In a dry panel's 400 A disconnector, current passes from a swinging blade into a fuse. This part carries the blade's hinge and grips the fuse's upper knife. Datum: centre of the insulator's top, y toward the blade's tip, z up.
- Insulator: two M5 screws at y ±8; four sockets, 5 mm wide and 2 mm deep, at x ±7.5, y ±9.
- Blade: 4 mm thick, turning 51° on an 8 mm bush at y 27, z 47. A 20 mm disc spring presses each side with 460 N; a stuck blade pulls with 650 N.
- Fuse, size NH2: knife 6 x 25 mm, lower edge at z 39, tip at y 8.5. The grip ends at y -25.
- Two ring springs, 2.5 mm wire on an 18 mm mean radius, 15 mm apart, add 55 N each.
- Pulling the fuse must take 150 to 400 N; the lower clip gives 100 N.
- 9,000 a year.

One piece of 2.5 mm copper strip forms both hinge and clip, which saves a bolted joint in the current path. It is stamped, folded with 2 mm inside radii and tinned.

The cheeks stand 4 mm apart to fit the blade. They are 24 mm wide, so the 20 mm disc springs seat fully, and their 2 × 24 × 2.5 = 120 mm² carries 3.3 A/mm². They start at y 15, 6.5 mm clear of the fuse's tip.

A 12 mm notch separates the cheeks from the clip, so that the hinge's pressure and the fuse's don't disturb each other. The clip's fingers lean in, from 4.9 mm apart to 4 mm, and lie flat once a 6 mm knife spreads them. A tab stops the knife at z 39.

Hot copper relaxes, so the rings must hold the fuse. At a friction of 0.3 they give 2 × 2 × 55 × 0.3 = 66 N, which with the lower clip's 100 N passes 150 N. Four half-sheared pegs key the foot to the porcelain.

The model, in CadQuery:

```python
"""Hinge post. The blade's two cheeks and the upper fuse clip, on one foot."""

import math

import cadquery as cq

FIX_HOLE = 5.5
BASE_H = 14
POST_Y, CLIP_Y = 15, -107
PAD_T = 0.5
TOWER_H = 47.5
FIX_PITCH = 16
PEGS = (15, 18)
PEG_D = 4
PEG_H = 1.2
CONTACT_Z = BASE_H + PAD_T + TOWER_H
LEAF_T, LEAF_R, BLADE_T = 2.5, 2, 4  # a pair of leaves carries 2.9 to 3.3 A a mm2, and more only past the rings' eyes
LEAF_X = (BLADE_T + LEAF_T) / 2
FOOT_Z = LEAF_T / 2
FINGER = [(3.7, 38), (3.25, 56), (5.5, 64)]  # formed leaning in, so that it lies flat on a fuse's knife
FUSE_BLADE_H, CLIP_GAP = 25, 83  # IEC 60269-2, size NH2: knives 6 x 25, clips 80 +-3 apart
POST_LINE = [(20, FOOT_Z), (20, 8.5), (LEAF_X, 28), *FINGER]  # the foot's fold is two bends
CLIP_L = 28
CLIP_H = FINGER[-1][1]
SLIT_W = 2
FUSE_Y = CLIP_Y + (CLIP_L + CLIP_GAP) / 2
POST_CLIP_Y = 2 * FUSE_Y - CLIP_Y - POST_Y
CHEEK_FROM, CHEEK_TO, CHEEK_TOP, CHEEK_R = 15, 39, 62, 3  # cheeks and heel stand 6.5 clear of the fuse's tip
CHEEK_LINE = [*POST_LINE[:3], (LEAF_X, CHEEK_TOP)]
NOTCH_W = CHEEK_FROM - POST_CLIP_Y - CLIP_L / 2
POST_SLITS = [(POST_CLIP_Y, 31, SLIT_W), (CHEEK_FROM - NOTCH_W / 2, 21, NOTCH_W)]  # place, height of the root, width
TAB_W = 8
TAB_LINE = [(0, FOOT_Z), (CLIP_L / 2 + 3.5, FOOT_Z), (CLIP_L / 2 + 1.5, CLIP_H - FUSE_BLADE_H)]
RING_PITCH = 15
POST_SEAT = (50.5, 19, 3.2)
DIMPLE_D, DIMPLE_HOLE = 4, 2  # pierced and coined
HINGE = (POST_Y + (CHEEK_FROM + CHEEK_TO) / 2, 109)
HINGE_HOLE = 8.2


def bent_section(plane, line, thickness, radius):
    """Edge view of a strip that is bent along its middle line."""
    side = thickness / 2
    points = [cq.Vector(*p) for p in line]
    normals = [cq.Vector(a.y - b.y, b.x - a.x).normalized() for a, b in zip(points, points[1:])]

    # centre, signed middle radius and normals of each bend
    bends = []
    for corner, n0, n1 in zip(points[1:], normals, normals[1:]):
        mid = (n0 + n1).normalized()
        r = math.copysign(radius + side, n0.cross(n1).z)
        bends.append((corner + mid * (r / mid.dot(n0)), r, n0, mid, n1))

    # up one side of the strip and back down the other
    start = points[0] + normals[0] * side
    section = cq.Workplane(plane).moveTo(start.x, start.y)
    for centre, r, n0, mid, n1 in bends:
        p = centre + n0 * (side - r)
        section = section.lineTo(p.x, p.y).threePointArc(centre + mid * (side - r), centre + n1 * (side - r))
    for p in (points[-1] + normals[-1] * side, points[-1] - normals[-1] * side):
        section = section.lineTo(p.x, p.y)
    for centre, r, n0, mid, n1 in reversed(bends):
        p = centre - n1 * (side + r)
        section = section.lineTo(p.x, p.y).threePointArc(centre - mid * (side + r), centre - n0 * (side + r))
    end = points[0] - normals[0] * side
    return section.lineTo(end.x, end.y).close()


def leaf_plane(line, z):
    """The middle plane of a contact's leaf at height z: x up the leaf, z outward."""
    (x0, z0), (x1, z1) = next((a, b) for a, b in zip(line, line[1:]) if a[1] <= z < b[1])
    return cq.Plane(
        origin=(x0 + (x1 - x0) * (z - z0) / (z1 - z0), 0, z),
        xDir=(x1 - x0, 0, z1 - z0),
        normal=(z1 - z0, 0, x0 - x1),
    )


def leaf(line, length, dimple_z, eye_z, eye_d):
    """Half a contact, with an eye and a dimple for each of its two ring springs."""
    half = bent_section("XZ", [(0, FOOT_Z), *line], LEAF_T, LEAF_R).extrude(length / 2, both=True)
    eyes = (
        cq.Workplane(leaf_plane(line, eye_z))
        .rarray(1, RING_PITCH, 1, 2)
        .circle(eye_d / 2)
        .extrude(0.75 * LEAF_T, both=True)
    )
    return (
        half.cut(eyes)
        .copyWorkplane(cq.Workplane(leaf_plane(line, dimple_z)).workplane(offset=LEAF_T / 2))
        .rarray(1, RING_PITCH, 1, 2)
        .cskHole(DIMPLE_HOLE, DIMPLE_D, 90, depth=1.5 * LEAF_T)
    )


def fuse_stop():
    """A tab beside a clip, on which the fuse's knife comes to rest."""
    return bent_section("YZ", TAB_LINE, LEAF_T, LEAF_R).extrude(TAB_W / 2, both=True)


def contact(half, *tabs):
    """Both leaves on one foot, with two screw holes and four half-sheared pegs."""
    whole = half.mirror("YZ", union=True)
    for tab in tabs:
        whole = whole.union(tab)
    holes = cq.Workplane("XY").rarray(1, FIX_PITCH, 1, 2).circle(FIX_HOLE / 2).extrude(2 * LEAF_T)
    pegs = cq.Workplane("XY").rarray(*PEGS, 2, 2).circle(PEG_D / 2).extrude(-PEG_H)
    return whole.cut(holes).union(pegs).cut(pegs.translate((0, 0, LEAF_T)))


fingers = leaf(POST_LINE, CLIP_L, *POST_SEAT)
cheek = (
    bent_section("XZ", [(0, FOOT_Z), *CHEEK_LINE], LEAF_T, LEAF_R)
    .extrude(CHEEK_TO - CHEEK_FROM + NOTCH_W)
    .translate((0, CHEEK_TO, 0))
)
half = cheek.union(fingers.translate((0, POST_CLIP_Y, 0)))
for y, z, width in POST_SLITS:
    slit = (
        cq.Workplane(leaf_plane(POST_LINE, z))
        .workplane(offset=-2 * LEAF_T)
        .center(CLIP_H / 2, 0)
        .slot2D(CLIP_H, width)
        .extrude(CLIP_H)
    )
    half = half.cut(slit.translate((0, y, 0)))
half = half.edges("|X").edges(">Z").fillet(CHEEK_R)
half = half.cut(
    cq.Workplane("YZ", origin=(0, HINGE[0] - POST_Y, HINGE[1] - CONTACT_Z))
    .circle(HINGE_HOLE / 2)
    .extrude(2 * LEAF_X)
)

result = contact(half, fuse_stop().rotate((0, 0, 0), (0, 0, 1), 180).translate((0, POST_CLIP_Y, 0)))
```
